This shelf carries the electronics of a driverless truck, above its drive motor and in front of a steel bulkhead.

Datum: the bulkhead's front face, x forward, y left; z = 0 at the shelf's top.
- Bulkhead: M6 threads at y = ±40 and ±120, z = -23. Ribs at y = ±137 to ±145 stand out 30 mm.
- Units on top, M4 screws from above, no access below: 0.95 kg at (47, -217) and (175, -143); 0.42 kg at (52, -108) and (170, -60); 0.75 kg at (47, 140) and (175, 220).
- Circuit board on M3 stand-offs at x = 42, 97 and 152, y = 45 and 115.
- Cable ways: 56 mm at (130, 0) and 25 mm at (29, 14), both with grommets for a 3 mm edge.
- A cover leaves ±265 mm sideways and 240 mm forward.
- 300 a year, dry.

All the units mount from above, and the bulkhead offers one row of threads. One sheet with one fold answers this: a flat shelf, and a 36 mm flange turned down behind it for the four M6 screws.

The ribs decide the plan. Between them the shelf runs back to the bulkhead, 266 mm wide. In front of them, from x = 33, it spreads to 470 mm, which puts the outer units' screws well inside the edge. It ends at x = 188, 13 mm ahead of the last row of screws.

The sheet is 3 mm DC01, as the grommets ask. It takes self-clinching M4 nuts in 5.4 mm holes and pressed-in stand-offs in 4.2 mm holes, so nobody has to hold a nut from below. The units weigh little over 2 kg together.

It is laser-cut, folded and zinc plated.

CAD program (FreeCAD, mm):

```python
"""Electrical panel. The bulkhead's front face, x = 0 in the brief, lies at x = 147 here; y and z are the brief's."""

import FreeCAD as App
import Part
from FreeCAD import Vector

CLEAR = {3: 3.4, 4: 4.5, 5: 5.5, 6: 6.6, 8: 9, 10: 11, 12: 13.5}  # ISO 273 clearance holes
CLINCH = {4: 5.4, 6: 8.7}  # holes for self-clinching nuts
PLATE_T = 10  # frame plates, lugs and levers
WALL_X = 137
BAY_X = WALL_X + PLATE_T
WING_T = 8
WALL_RIB_Y = 141
WALL_RIB_DEEP = (66, 30)
STEER_X = 277
PANEL_TOP, PANEL_T, PANEL_X, PANEL_HALF_W, PANEL_FLANGE = 609, 3, 335, 235, 36
PANEL_SCREWS, PANEL_WAY, SERVO_WAY, SERVO_WAY_D = [(y, 586) for y in (-120, -40, 40, 120)], 56, (176, 14), 25
DEVICE_X = 258
TRACTION_DRIVE, STEERING_DRIVE, COMPUTER = (-180, 140, 94, 48), (-84, 130, 68, 38), (180, 140, 100, 45)  # y, length, width, height
EAR = 12
BOARD_X = 244
BOARD_Y = 80
BOARD_HOLES = [(x, y) for x in (-55, 0, 55) for y in (-35, 35)]
BOARD_SCREWS = [(BOARD_X + x, BOARD_Y + y) for x, y in BOARD_HOLES]


def bend_block(x, z, r):
    """A block in front of x and below z, with its upper rear edge rounded."""
    half = WALL_RIB_Y - WING_T
    block = Part.makeBox(PANEL_X - x, 2 * half, z + PANEL_FLANGE, Vector(x, -half, -PANEL_FLANGE))
    edges = [e for e in block.Edges if (e.CenterOfMass - Vector(x, 0, z)).Length < 1e-3]
    return block.makeFillet(r, edges)


def rod(d, z0, z1, x=0, y=0):
    return Part.makeCylinder(d / 2, abs(z1 - z0), Vector(x, y, min(z0, z1)))


def ear_screws(length, width):
    return [(-(length - EAR) / 2, -width / 2 + 10), ((length - EAR) / 2, width / 2 - 10)]


PANEL_UNITS = (TRACTION_DRIVE, STEERING_DRIVE, COMPUTER)
DEVICE_SCREWS = [(DEVICE_X + x, u[0] + y) for u in PANEL_UNITS for x, y in ear_screws(*u[1:3])]

# folded sheet with the flange that is screwed to the bulkhead
fold = bend_block(BAY_X, 0, 2 * PANEL_T).cut(bend_block(BAY_X + PANEL_T, -PANEL_T, PANEL_T))

rear = BAY_X + WALL_RIB_DEEP[1] + 3  # the wings begin in front of the bulkhead's ribs
wings = Part.makeBox(PANEL_X - rear, 2 * PANEL_HALF_W, PANEL_T, Vector(rear, -PANEL_HALF_W, -PANEL_T))
wings = wings.makeFillet(12, [e for e in wings.Edges if abs(e.Length - PANEL_T) < 1e-3])

panel = fold.fuse(wings).removeSplitter()

holes = [rod(PANEL_WAY, -PANEL_T, 0, STEER_X), rod(SERVO_WAY_D, -PANEL_T, 0, *SERVO_WAY)]
holes += [rod(CLINCH[4], -PANEL_T, 0, *p) for p in DEVICE_SCREWS]
holes += [rod(4.2, -PANEL_T, 0, *p) for p in BOARD_SCREWS]
holes += [Part.makeCylinder(CLEAR[6] / 2, PANEL_T, Vector(BAY_X, y, z - PANEL_TOP), Vector(1, 0, 0)) for y, z in PANEL_SCREWS]

result = panel.cut(holes)
Part.show(result)
```
